Keeps two live copper rings apart behind the winding of a servo motor. Four such rings lie in a pile on the motor's axis, with a separator in each of the three gaps.

- Copper rings: 103 inside, 113 outside, 1 thick, with lugs that reach inward to the coil ends.
- Coil ends: 1.4 across, centred 46.1 from the axis. They stand 8 mm above the underside of the first ring and must still reach the top ring.
- Housing bore: 120. On its way in, the soldered pile passes two pins whose tips stand 59 from the axis.
- Up to 750 V between rings.
- The joints are soldered beside it; then everything is potted in epoxy rated for 180 °C.
- 12,000 a year.

The coil ends settle the thickness. Four copper rings take 4 mm of the 8 available, so three separators may share 4 mm; at 1.2 each the pile is 7.6 high and the wires still reach the last ring.

Across, the ring runs from 100 to 116 and stands 1.5 mm past the copper on both edges. Away from the lugs, a surface path from one ring to the next, round the bore, is then 1.5 + 1.2 + 1.5 = 4.2 mm, before the epoxy closes it. The bore clears the coil ends by 3.2 mm, and the outside clears the housing by 2 and the tips of the pins by 1.

A plain flat ring has nothing to centre it. Loose, it can slide 3.2 mm before it meets the coil ends, enough to bare the copper's edge and to catch on a pin. So a lip, 0.8 high and 1.2 wide, runs round the outside of one face. Each separator goes on lip down, over the edge of the copper ring already in place, and the next copper ring, soldered above it, keeps it there. The lip is lower than the copper is thick, so the pile stays 7.6 high and the epoxy can enter under the lip.

The coil ends centre the copper: they stand in 1.5 mm eyes in its lugs, with 0.05 mm of play all round. The lip, 113.6 inside, leaves 0.3 round the copper, so the separator stands at most 0.35 mm off centre and clears the pins by 0.65. If the next copper ring is 0.05 off the other way, the shortest surface path, round the bore, is still 1.1 + 1.2 + 1.2 = 3.5 mm.

PPS with 40% glass stays stiff at the winding's heat and beside a solder joint. It is a flat ring with one low lip, moulded with the parting line on its plain face.

The model, in CadQuery:

```python
"""Ring separator."""

import cadquery as cq

SEPARATOR_BORE, SEPARATOR_D, SEPARATOR_T = 100, 116, 1.2
LIP_BORE, LIP_H = 113.6, 0.8  # round a copper ring 113 across and 1 thick

separator = cq.Workplane("XY").circle(SEPARATOR_D / 2).circle(SEPARATOR_BORE / 2).extrude(SEPARATOR_T)

# Lip that centres it on the copper ring
lip = (
    cq.Workplane("XY", origin=(0, 0, SEPARATOR_T))
    .circle(SEPARATOR_D / 2)
    .circle(LIP_BORE / 2)
    .extrude(LIP_H)
)

result = separator.union(lip)
```
